The left skid carries the rear of a 39 kg spraying drone on the ground, and the operator lifts the tail by it. Places are given left of centre, behind or ahead of the rotors' middle, and above ground.

In front, a clamp bored 18 mm holds it at 228 left, from 276 to 174 ahead, 13 mm up in front and falling 0.4 degrees aft, with an M4 cross bolt 260 ahead. At the top, a socket of 18.2 mm bore lies fore and aft at 107 left, 302.5 up. Its mouth is 152 behind and faces aft; it is 75 mm deep, with upright M5 bolts 30, 48 and 66 mm inside.

It should touch the ground at least 300 mm behind, and end within 450. A battery hangs between the skids, out to 94 left over its rails, from 94 to 181 behind, down to 168 up.

Its share of the weight is 96 N; allow 3.5 times that on landing. Wet stubble and fertiliser are usual. 600 a year.

One tube can run from the clamp along the ground, turn up at the back and reach the socket, so there is no joint to work loose. Both ends fix its diameter at 18 mm. I take 6061 with a 2.5 mm wall, bent in the T4 temper and then aged to T6.

The ground run stays 228 mm out and keeps the clamp's slope. It falls by about 4 mm toward the back, so the tube touches the ground at its heel. Its bend begins about 333 mm behind the middle. The tube then rises, leans inward and forward past the battery, and ends straight in the full depth of the socket. All three bends have a 45 mm radius, so one bending tool makes them.

From heel to socket mouth the lever is sqrt(181² + 121²) = 218 mm. On landing, 336 N gives 73 N m, and on the tube's 417 mm³ that is 176 MPa, below yield at about 270. A drop test must confirm the factor of 3.5. The bolt holes lie at least 30 mm inside the socket, away from the highest bending.

The model, in build123d:

```python
"""Left skid."""

from build123d import *

ARM_Z = 343  # the rotor arms' axes above the ground; the frame's FLOOR and BELLY count from here
CLEAR = {3: 3.4, 4: 4.5, 5: 5.5}
DECK_T, GAP = 2.5, 50
FLOOR = -GAP / 2
BELLY = FLOOR - DECK_T
BEAM_X = 107
LEG_D, LEG_WALL, LEG_BEND, TRACK = 18, 2.5, 45, 228
LEG_SOCKET, LEG_BOLT_DEPTHS = (24, 75, 26), (30, 48, 66)  # the bolts stand well inside the mouth, where the socket has taken the tube's bending
LEG_MOUTHS = [(-175, 1), (152, -1)]  # place, and the way into the socket
LEG_BOLT_Y = [[y + way_in * depth for depth in LEG_BOLT_DEPTHS] for y, way_in in LEG_MOUTHS]
LEG_Z = ARM_Z + BELLY - LEG_SOCKET[2] / 2
LEG_Y = -305
SKID = [(TRACK, -276, 13), (TRACK, 390, 8.7), (TRACK, 367, 106), (BEAM_X, 180, LEG_Z), (BEAM_X, LEG_MOUTHS[1][0] - LEG_SOCKET[1], LEG_Z)]
LEG_BOLT_Z = (105, 123)
SKID_BOLT_Y = -260
CUT = Mode.SUBTRACT


def round_bar(d, start, end, end_d=None):
    axis = Vector(end) - Vector(start)
    plane = Plane(start, z_dir=axis)
    return Solid.make_cone(d / 2, end_d / 2, axis.length, plane) if end_d else Solid.make_cylinder(d / 2, axis.length, plane)


def rod(d, start, end, mode=Mode.ADD, end_d=None):
    add(round_bar(d, start, end, end_d), mode=mode)


def posts(d, places, z0, z1, mode=Mode.ADD, end_d=None):
    add([round_bar(d, (x, y, z0), (x, y, z1), end_d) for x, y in places], mode=mode)


def span(width, middle=0.0):
    return middle - width / 2, middle + width / 2


def on_skid(y):
    """The skid's centre line at y, as (y, height)."""
    (_, y0, z0), (_, y1, z1) = SKID[:2]
    return y, z0 + (z1 - z0) * (y - y0) / (y1 - y0)


BRACKET_BOLTS = [*((LEG_Y, z) for z in LEG_BOLT_Z), on_skid(SKID_BOLT_Y)]


def handed(path, side):
    return [(side * x, y, z) for x, y, z in path]


path = SKID
side = 1
bolt_y = LEG_BOLT_Y[1]
cross_bolts = BRACKET_BOLTS[2:]

with BuildPart() as tube:
    with BuildLine() as line:
        FilletPolyline(*handed(path, side), radius=LEG_BEND)
    with BuildSketch(Plane(line.wire() @ 0, z_dir=line.wire() % 0)):
        Circle(LEG_D / 2)
        Circle(LEG_D / 2 - LEG_WALL, mode=CUT)
    sweep(path=line.wire())
    posts(CLEAR[5], [(side * BEAM_X, y) for y in bolt_y], *span(LEG_D + 2, LEG_Z), CUT)
    for y, z in cross_bolts:
        rod(CLEAR[4], (side * TRACK - LEG_D, y, z), (side * TRACK + LEG_D, y, z), CUT)

result = tube.part
```
